- A hand-turned nut that clamps a clear plate onto a bench flow cell. Each cell has four, so 800 a year.
- Screw: M3 x 0.5, fixed and upright, ending 9 mm above the seat.
- Seat (datum: the screw's axis): acrylic, on one side of the screw only. The plate's straight edge is 3 mm from the axis. An ear of 5 mm radius, centred 5.5 mm from the axis, reaches towards the screw and has a 3.4 mm notch round it.
- Force: 40 N at about 50 N mm, by finger and thumb, without tools. Pressure on the acrylic below 5 MPa.
- It is slackened four turns for each sensor change and must stay on the screw.
- Wet fingers and salty buffer.
- The nearest fitting begins 12 mm from the axis, and fingers have to pass between.

Finger torque and a soft, one-sided seat set the size. At 10 mm across, 50 N mm takes 50 / 5 = 10 N at the rim, shared by finger and thumb, and 7 mm is left for fingers beside the fitting. A diamond knurl, 0.25 mm deep, gives wet fingers a hold.

The foot is chamfered by 0.5 mm, which leaves a 9 mm face. About 19 mm² of it meets the acrylic, so 40 N gives 2 MPa.

The nut is turned from 6061 bar and anodised against salt. Clamping face, knurl and thread are cut in one chucking, which keeps the face square to the thread. That matters on a seat that supports only one side.

It is 7 mm tall and threaded right through. The screw shows 2 mm above it when tight, and after four turns, 2 mm of travel, the thread is still fully engaged. A 4 mm countersink opens the top of the thread.

The part in CadQuery (millimetres):

```python
"""Thumb nut. The clamping face lies at z = 0; two hands of teeth cross to a diamond knurl."""

from math import cos, degrees, radians, sin, tan
import cadquery as cq

STUD_D = 3
KNOB_D, KNOB_H, KNOB_EDGE, KNOB_FOOT_EDGE, KNOB_MOUTH_D = 10, 7, 0.3, 0.5, 4
KNURL_TEETH, KNURL_DEPTH, KNURL_HELIX = 30, 0.25, 30

radii = [KNOB_D / 2 - KNURL_DEPTH, KNOB_D / 2 + KNURL_DEPTH / 2] * KNURL_TEETH
twist = degrees(KNOB_H * tan(radians(KNURL_HELIX)) / (KNOB_D / 2))

nut = (
    cq.Workplane("XY")
    .circle(KNOB_D / 2)
    .extrude(KNOB_H)
    .faces(">Z")
    .edges()
    .chamfer(KNOB_EDGE)
    .faces("<Z")
    .edges()
    .chamfer(KNOB_FOOT_EDGE)
)

angles = [radians(n * 180 / KNURL_TEETH) for n in range(len(radii))]
teeth = [(r * cos(a), r * sin(a)) for r, a in zip(radii, angles)]
for hand in (1, -1):
    nut = nut.intersect(cq.Workplane("XY").polyline(teeth).close().twistExtrude(KNOB_H, hand * twist))

result = nut.faces(">Z").workplane(origin=(0, 0, KNOB_H)).cskHole(STUD_D, KNOB_MOUTH_D, 90)
```
